- The pull-off front cover of a laboratory detector has a polycarbonate window with an opaque rail above and below. One piece, turned over, must serve at both places: 3,000 a year.
- Datum, for the upper place (mm): x from the middle, y back from the cover's front face, z from the bench.
- A chrome trim borders the rail at z 99. Its front face is at y 0 and its ends run back to y 10.
- The window's lap, to which the rail is fixed, has its front face at y 2.5. It spans x ±168 and ends at z 110.
- The top cover starts at z 124.5. The side panels start at y 10.4, with outer faces at x ±172.5.
- Two hands may pull forward at the upper edge with 20 N each.
- Rooms of 4 to 55 °C.

The rail continues the trim's section up to the top cover, so it is a shallow skin with three returned edges: 345 mm wide, 24.5 mm high and 10 mm deep. That leaves 1 mm to the top cover and 0.4 mm to the side panels. Left and right ends are alike, so the same moulding turns over for the lower place.

PC-ABS bonds well to polycarbonate and expands almost as much, which matters along a 336 mm joint. The skin is 2.5 mm thick, so its flat back meets the lap over 11 mm of height. A 40 N pull at the upper edge loads that bond with 40 × 19 / (336 × 11² / 6) + 40 / (336 × 11) = 0.12 MPa.

The inside corners have a radius of 1.25 mm and end at x 168.7, just clear of the lap. Inside faces lean 3°, outside faces 1° and the lower edge 0.6°, so the part leaves the mould. The returned edges grow from 2.2 mm at the rear to about 2.5 mm at the skin, which keeps the walls nearly even.

CAD program (CadQuery, mm):

```python
"""Cover rail."""

import cadquery as cq

WIDTH = 345
HEIGHT = 140
MID = HEIGHT / 2
WALL, DRAFT = 2.5, 1
INNER_R, SHUT_OFF = WALL / 2, 3  # inside corners; lean of the inside faces
BAND = (16.5, 123.5)  # front cover and side panels
COVER_D = 10
WINDOW_H = 52
TRIM_H = 3
COVER_RIM = 2.2


def front(y):
    """Workplane in x and z; depths count toward the viewer."""
    return cq.Workplane("XZ", origin=(0, y, 0))


def rect(u, v, r=0):
    sketch = cq.Sketch().rect(u[1] - u[0], v[1] - v[0])
    if r:
        sketch = sketch.vertices().fillet(r)
    return sketch.moved(cq.Location(cq.Vector((u[0] + u[1]) / 2, (v[0] + v[1]) / 2, 0)))


def cover_hollow():
    """The inside of the cover, its floor rounded into its walls."""
    half = WIDTH / 2 - COVER_RIM
    return (
        front(COVER_D)
        .placeSketch(rect((-half, half), (BAND[0] + COVER_RIM, BAND[1] - COVER_RIM), 1.8))
        .extrude(COVER_D - WALL, taper=SHUT_OFF)
        .faces("<Y")
        .edges()
        .fillet(INNER_R)
    )


z = (MID + WINDOW_H / 2 + TRIM_H, HEIGHT)

band = (
    front(COVER_D)
    .placeSketch(rect((-WIDTH / 2, WIDTH / 2), BAND, 2.5))
    .extrude(COVER_D, taper=DRAFT)
    .faces("<Y")
    .edges()
    .fillet(2)
    .cut(cover_hollow())
    .intersect(front(COVER_D).placeSketch(rect((-WIDTH, WIDTH), z)).extrude(COVER_D, taper=0.6))
)

result = band
```
